- Supports a push-button board on the bent aluminium tube just ahead of a walking frame's handgrip, and keeps its pins off the metal.
- Datum: the middle of the board's underside, with x along the tube and z away from it.
- Board: 30 x 16 mm. Pins stick out up to 1.9 mm below it: four at x = -10.5 and -5.5, y = ±6.25, and three at x = 7.25, y = 0 and ±2.
- Tube: 25.4 mm across, axis 16 mm below the datum, bent to an 85 mm radius and curving away from the board. The bend's plane leans 25° from z.
- The other hand's tube leans the opposite way. One part must serve both.
- A 2.5 mm wide tie crosses the board at x = 0.5 and pulls it down.
- Load: thumb presses, normally 2.6 N.
- 2 pieces a year, used indoors.

A button feels vague if its board rocks, so I want a solid block that copies the bend. It has the board's 30 x 16 mm outline, and its underside is cut to the curved tube with 0.1 mm extra for a line of epoxy.

The pins need air and then an insulating floor. Two channels, 8.4 mm wide and 2.3 mm deep, run right across at x = ±8. The longest pins end 0.4 mm above the floor, which is still 0.9 mm thick over the tube's crown. A land 7.6 mm wide stays between the channels, right under the tie, so the tie can't bow the board.

Both channels are alike, though the pins on one side need less room. Half a turn about z therefore fits the same block to the opposite lean.

The doubly curved underside would be slow to mill. Sintered PA12 gives it directly, without supports, and insulates.

The model, in FreeCAD:

```python
"""Button seat."""

import FreeCAD as App
import Part
from FreeCAD import Vector

TUBE_D = 25.4
TUBE_R = TUBE_D / 2
BEND_R = 85  # one die makes all bends
BUTTON_RISE = 16
SEAT_LOW, SEAT_FLOOR, SEAT_GLUE, SEAT_CHANNEL_X, SEAT_CHANNEL_W = 9.5, 13.7, 0.1, 8, 8.4  # the pins end in two channels, 0.4 over a floor that insulates them
MODULE_L = 30
MODULE_W = 16
MODULE_CORNER = 1
BUTTON_ROLL = 25
X, Y = Vector(1, 0, 0), Vector(0, 1, 0)


def front_bend(roll):
    """The left side frame's bend with a glue line round it, as it lies under a button."""
    r = TUBE_R + SEAT_GLUE
    post = Vector(0, 0, -BUTTON_RISE)
    centre = post - Vector(0, 0, BEND_R)
    # the half of the tube that faces the button, 15 degrees to each side of it
    left, top, right = post + Vector(0, r, 0), post + Vector(0, 0, r), post - Vector(0, r, 0)
    arc = Part.Arc(left, top, right).toShape()
    profile = Part.Face(Part.Wire([arc, Part.makeLine(right, left)]))
    profile.rotate(centre, Y, -15)
    bend = profile.revolve(centre, Y, 30)
    bend.rotate(post, X, -roll)
    return bend


rise = BUTTON_RISE
tube = front_bend(BUTTON_ROLL)

height = rise - SEAT_LOW
part = Part.makeBox(MODULE_L, MODULE_W, height, Vector(-MODULE_L / 2, -MODULE_W / 2, -height))
part = part.makeFillet(MODULE_CORNER, [e for e in part.Edges if e.BoundBox.ZLength > height / 2])

depth = rise - SEAT_FLOOR
for x in (-SEAT_CHANNEL_X, SEAT_CHANNEL_X):
    corner = Vector(x - SEAT_CHANNEL_W / 2, -MODULE_W / 2, -depth)
    part = part.cut(Part.makeBox(SEAT_CHANNEL_W, MODULE_W, depth, corner))

result = part.cut(tube)
Part.show(result)
```
